This piece covers the heel of the hand in a soft rehabilitation glove and lets the wrist open for a stiff hand. Measure from a point on the cuff's edge, x toward the little finger and y toward the fingertips: the cuff there is an oval from x = -36 to 27 mm and 43 deep. On the thumb's side the piece meets the back of the cuff 14 mm below the back's outer face; it meets the thumb's root along a line through (-27, 73), (-16, 62) and (-47, 31). A wrist flap 46 mm wide comes round from the little finger's side and grips the piece's outer face with a hook patch of 32 x 20 mm, long side along y, centred at (-7, 29). It carries only the pull of the closed flap, against skin and sweat; 20,000 are needed a year.

The flap has to grip anywhere near its patch, so I use 3.5 mm neoprene with a loop face: the cloth itself is the other half of the fastener, and no second patch is sewn on.

The piece wraps a wrist but curves one way only at each side. It can be die-cut flat and turned up when sewn, with inside radii of 18 mm through 115° at the thumb and 20.5 mm through at most 72° at the other side, where the free edge ends the turn.

Two sides follow the given seams. The third is mine: a free edge through (17, 0), (36, 42) and (8, 66), its last two corners rounded to 5 mm. At the cuff it turns only part of the way up the little finger's side, and the flap closes over the rest. Because it is sewn to nothing there, the whole side folds away to let the hand in.

CAD program (CadQuery, mm):

```python
"""Palm panel, built turned over: x and the origin's place on the cuff's edge are the brief's, but y runs toward the wrist, and z out of the palm from the inside of the flat."""

import math
import cadquery as cq

BLACK_T = 3.5
SINK = 0.3  # what is sewn on presses into it
FAR = 250  # beyond every panel
AXIS_H = 9  # from the sole of the clip that holds a digit's air bellows to the bellows' axis
RIDE = AXIS_H - SINK
THUMB_HEADING, THUMB_DIP = 27, 34
X, Y, Z = (1, 0, 0), (0, 1, 0), (0, 0, 1)


def pos(x, y, z=0):
    return cq.Location((x, y, z))


def turn(axis, angle):
    return cq.Location((0, 0, 0), axis, angle)


def spot(place):
    """Where a place lies in plan."""
    return place.toTuple()[0][:2]


THUMB = pos(-56, 51, -22) * turn(Z, THUMB_HEADING) * turn(X, -THUMB_DIP) * turn(Y, -90)  # it bends toward the index finger's side
CUFF_DEPTH, LITTLE_R, SIDE_SEAM = 43, 19, -14  # the thumb's side is half round, with its seam at this z
CUFF_R, PALM_R = CUFF_DEPTH / 2, CUFF_DEPTH - LITTLE_R
THUMB_SIDE, LITTLE_SIDE = pos(-14, 0) * turn(Z, 190), pos(6, 0) * turn(Z, -25)
PATCH_T = 1
PALM_SIDE = LITTLE_SIDE * pos(LITTLE_R - PALM_R - PATCH_T - BLACK_T, 0)  # where palm panel and flap start to turn up toward the back
PALM_OPENING = [(17, 0), (36, 42), (8, 66)]  # the palm panel's free edge, under the flap
EDGE_R = 5
THUMB_AT = THUMB * pos(0, 0, -RIDE)
THUMB_SEAM, THUMB_RISE, THUMB_TAPER = 18, 23, 18  # the cloth that covers the thumb beyond its root starts so far past the inlet of the thumb's air bellows; its rim lies so deep there, and climbs toward the tip at this angle
THUMB_CROWN = spot(THUMB_AT * pos(0, THUMB_SEAM))
ROOT_AT = pos(*THUMB_CROWN) * turn(Z, THUMB_HEADING + THUMB_TAPER) * pos(THUMB_RISE, 0) * turn(Y, -90)
BASE_Y, RIM_Y = -32, -16  # rows of the thumb's root


def rolled(line, radius, angle):
    """The cloth's inside through a fold."""
    axis = cq.Plane(origin=(0, 0, -radius), xDir=Z, normal=Y)
    roll = cq.Workplane(axis).cylinder(2 * FAR, radius, angle=angle)
    return roll.faces("%CYLINDER").val().moved(line)


SEAM_ANGLE = round(math.degrees(math.acos((CUFF_R + SIDE_SEAM) / (CUFF_R - BLACK_T))))
OVER = turn(X, 180)  # a panel on the palm's side lies turned over

# The heel of the hand. It goes on round the wrist inside the flap.
seam = [spot(ROOT_AT * pos(0, y, z)) for y, z in ((RIM_Y, 0), (BASE_Y, 0), (BASE_Y, CUFF_DEPTH))]
keep = (
    cq.Workplane("XY", origin=(0, 0, -FAR / 2))
    .polyline([*PALM_OPENING, *seam, (seam[-1][0], 0)])
    .close()
    .extrude(FAR)
)
for x, y in PALM_OPENING[1:]:
    keep = keep.edges(cq.selectors.NearestToPointSelector((x, y, 0))).fillet(EDGE_R)
keep = keep.rotate((0, 0, 0), X, 180)

thumb_line = OVER * THUMB_SIDE * OVER
palm_line = OVER * PALM_SIDE * OVER

# the flat lies between the two fold lines
flat = [
    spot(thumb_line * pos(0, -10)),
    spot(thumb_line * pos(0, FAR)),
    spot(palm_line * pos(0, -FAR)),
    spot(palm_line * pos(0, 10)),
]
piece = cq.Workplane("XY").polyline(flat).close().extrude(BLACK_T).intersect(keep)

folds = [
    rolled(thumb_line, CUFF_R - BLACK_T, 180 - SEAM_ANGLE),
    rolled(palm_line, PALM_R - BLACK_T, 75),
]
for fold in folds:
    for face in fold.intersect(keep.val()).Faces():
        piece = piece.union(cq.Workplane(obj=face.thicken(BLACK_T)))

result = piece
```
